Please draw one hose connection that serves every end of the robot's flushing-water pipes. There are five on each machine, so 300 a year.

At its root it must fit two things: a 16 mm hole drilled through the 4.85 mm wall of the tee, a round steel sleeve 32 mm outside, and the open end of a steel tube 22 mm outside and 16 mm inside. Both joints are permanent. At its other end it takes a hose with an M22 × 1.5 swivel nut that screws on 12 mm, and a 24° sealing cone to ISO 8434-1, size 15L: mouth 17.3 mm, pipe socket 15 mm and 7 mm deep.

The water is at 20 bar and needs a clear way of at least 10 mm. Making those joints must not harm the thread. The pipes live outdoors and under water.

Both roots offer a 16 mm opening, so one 15.8 mm spigot fits them all. It is 4 mm long and stays within the 4.85 mm wall. Behind it the body steps up to 22 mm, flush with the tube, which gives the weld an even edge there. On the round tee the flat shoulder touches only along the crown. At the sides a gap opens from 2 mm at the spigot to 5 mm at the rim, and the weld must fill it; the spigot still stands 1.9 mm deep in the hole there and backs the weld.

The piece is turned from S235 bar, 40 mm long. An 18 mm plain length separates weld and thread. Then comes a 4 mm relief at 19.5 mm diameter, where the threading tool runs out, and 14 mm of M22 × 1.5 for the nut's 12.

Inside, the standard cone opens to 17.3 mm and ends in a stop 7 mm deep. From there a 12 mm bore runs through, above the 10 mm asked for. It leaves 3.75 mm of wall at the relief and 1.9 mm at the spigot. The water's push on the cone is small: 2 MPa over 17.3 mm is 470 N.

The model, in OpenSCAD:

```openscad
// Tee nipple.

$fn = 96;

LARGE_PORT = 22;
PIPE = 15;  // ISO 8434-1, 15L: the pipe, and the mouth of its 24 degree cone
MOUTH = 17.3;
CONE_DEPTH = 7;
RAIL_D = 22;

// one is welded into the tee, and into each end of rails and spray bar
NIPPLE_L = 40;
NIPPLE_SPIGOT = 16;
NIPPLE_SPIGOT_L = 4;
NIPPLE_THREAD = 14;
NIPPLE_RELIEF = 19.5;

chamfer = 0.8;
spigot_d = NIPPLE_SPIGOT - 0.2;
seat_d = PIPE + 0.2;
bore_d = PIPE - 3;
thread_z = NIPPLE_L - NIPPLE_THREAD;
relief_z = thread_z - 4;
taper_l = round((MOUTH - seat_d) / 2 / tan(12) * 10) / 10;

// Revolves (diameter, z) points about the z axis.
module spin(points) {
    rotate_extrude()
        polygon([for (p = points) [p[0] / 2, p[1]]]);
}

// (diameter, z) points of the turned outside, from z = 0
outside = [
    // spigot
    [spigot_d - 2 * chamfer, 0],
    [spigot_d, chamfer],
    [spigot_d, NIPPLE_SPIGOT_L],
    // collar
    [RAIL_D - 2 * chamfer, NIPPLE_SPIGOT_L],
    [RAIL_D, NIPPLE_SPIGOT_L + chamfer],
    [RAIL_D, relief_z - chamfer],
    [RAIL_D - 2 * chamfer, relief_z],
    // thread relief
    [NIPPLE_RELIEF, relief_z],
    [NIPPLE_RELIEF, thread_z],
    // thread
    [LARGE_PORT - 2 * chamfer, thread_z],
    [LARGE_PORT, thread_z + chamfer],
    [LARGE_PORT, NIPPLE_L - chamfer],
    [LARGE_PORT - 2 * chamfer, NIPPLE_L]
];

// (diameter, z) points of the cone, the pipe's stop and the bore, from the mouth inward
bore = [
    [MOUTH, NIPPLE_L],
    [seat_d, NIPPLE_L - taper_l],
    [seat_d, NIPPLE_L - CONE_DEPTH],
    [bore_d, NIPPLE_L - CONE_DEPTH],
    [bore_d, 0]
];

spin(concat(outside, bore));
```
